A 4 mm carbon rod carries a compass disc above a drone's 2 mm deck, and this part holds the rod upright, lets it be turned until the disc points at the nose, and then keeps it there. Two M3 x 6 screws come up through the deck 8 mm either side of the rod's axis, and a receiver case stands 11.5 mm from that axis on one side. The disc and its holder weigh about 34 g some 140 mm up, so a landing at three times the weight can tip the joint with 0.14 N m; one is made a year.

The rod must turn for setting and then stay put, so it stands in a plain bore and a set screw clamps it. The shape is a flanged hub, turned from aluminium, with the screw holes drilled afterwards.

The flange is 22 mm across, which passes the receiver case by 0.5 mm. It is 4 mm thick, just what an M3 x 6 screw has left after the deck. Tipping puts about 140 N mm / 11 mm = 13 N on the screws, which is little.

The hub is 12 mm in diameter and the part is 16 mm high. The 4.1 mm bore is 10 mm deep, with a small countersink to lead the rod in. An M3 set screw enters halfway down the bore, through about 4 mm of wall, which gives it enough thread. A 5 mm screw stands 1 mm proud when tight. It should be tightened gently, since it bears directly on carbon fibre.

The model, in CadQuery:

```python
"""Mast foot."""

import cadquery as cq

M3 = 3
LEAD_IN = 0.3
BOND = 0.1  # play of the rod in its bore
MAST_D = 4
MAST_FOOT_D, MAST_FOOT_T, MAST_FOOT_H, MAST_FOOT_HUB, MAST_FOOT_PITCH = 22, 4, 16, 12, 16
MAST_SOCKET = 10
SET_SCREW_Z = MAST_FOOT_H - MAST_SOCKET / 2
MAST_HOLES = [(s * MAST_FOOT_PITCH / 2, 0) for s in (1, -1)]


def mast_fitting(flange_d, flange_t, height, hub_d):
    return (
        cq.Workplane("XY")
        .circle(flange_d / 2)
        .extrude(flange_t)
        .faces(">Z")
        .workplane()
        .circle(hub_d / 2)
        .extrude(height - flange_t)
        .faces(">Z")
        .edges()
        .chamfer(0.5)
        .faces(">Z")
        .workplane()
        .cskHole(MAST_D + BOND, MAST_D + BOND + 2 * LEAD_IN, 90, depth=MAST_SOCKET)
    )


def make_mast_foot():
    fitting = mast_fitting(MAST_FOOT_D, MAST_FOOT_T, MAST_FOOT_H, MAST_FOOT_HUB)
    holes = cq.Workplane("XY").pushPoints(MAST_HOLES).circle(M3 / 2).extrude(MAST_FOOT_T)
    set_screw = (
        cq.Workplane("YZ", origin=(0, 0, SET_SCREW_Z)).circle(M3 / 2).extrude(MAST_FOOT_HUB)
    )
    return fitting.cut(holes).cut(set_screw)


result = make_mast_foot()
```
